A tape module's underside, 146 x 208 mm, needs a closure that also supports a 1.6 mm circuit board, whose lower face lies 3 mm above the module's outer face and has plugs on it. With x from the middle and y from the front, M2.5 threads above the board lie at (-60, 10), (33, 10), (-60, 105), (62, 78), (-59, 187), (2, 197) and (60, 186); the side walls end 0.6 mm and the reel motors 1 mm above the outer face, which must stay free of projections. A 2.5 mm hex key must reach a motor's shaft at (-14, 53) for rewinding by hand, and 20,000 are made a year.

The cover has to hold a board 3 mm up without loose spacers, and to hide seven screw heads. One shape does both: a dimple raised 2.4 mm from sheet 0.6 mm thick. The board rests on its top at exactly 3 mm, and a head 2.1 mm high sits inside, 0.3 mm below the outer face. The same screw then clamps cover and board to the module, so seven screws do for two parts.

Galvanised steel suits this and is dimpled and blanked in a progressive die. At 0.6 mm it fills the step under the walls and stays 0.4 mm clear of the motors.

The sheet is 0.3 mm smaller than the module on each side, so its edges can't catch in a bay. A 4.5 mm hole passes the hex key with room to find the socket.

The part in OpenSCAD (millimetres):

```openscad
// Bottom cover.

$fn = 96;

COVER_T = 0.6;
MODULE_W = 146;
MODULE_L = 208;
CLEARANCE = 0.6;
CORNER_R = 1;
DIMPLE_D = 6.4;
DIMPLE_H = 2.4;
SCREW_HOLE_D = 2.9;
CHUCK_HOLE_D = 4.5;
BOARD_SCREWS = [[-60, 10], [33, 10], [-60, 105], [62, 78], [-59, 187], [2, 197], [60, 186]];
CART_L = 102;
CART_X = -14;
CART_Y = 2;
CHUCK = [CART_X, CART_Y + CART_L / 2];

eps = 0.01;

// seats for the heads of the M2.5 screws
module dimples() {
    for (p = BOARD_SCREWS)
        translate([p.x, p.y, -eps])
            cylinder(h = DIMPLE_H + eps, r1 = DIMPLE_D / 2 + DIMPLE_H + eps, r2 = DIMPLE_D / 2);
}

module plate() {
    translate([0, MODULE_L / 2, 0])
        linear_extrude(COVER_T)
            offset(r = CORNER_R)
                offset(delta = -CORNER_R)
                    square([MODULE_W - CLEARANCE, MODULE_L - CLEARANCE], center = true);
}

module cover() {
    difference() {
        union() {
            plate();
            translate([0, 0, COVER_T])
                dimples();
        }

        dimples();

        for (p = BOARD_SCREWS)
            translate([p.x, p.y, -eps])
                cylinder(h = COVER_T + DIMPLE_H + 2 * eps, d = SCREW_HOLE_D);

        // to rewind by hand
        translate([CHUCK.x, CHUCK.y, -eps])
            cylinder(h = COVER_T + 2 * eps, d = CHUCK_HOLE_D);
    }
}

cover();
```
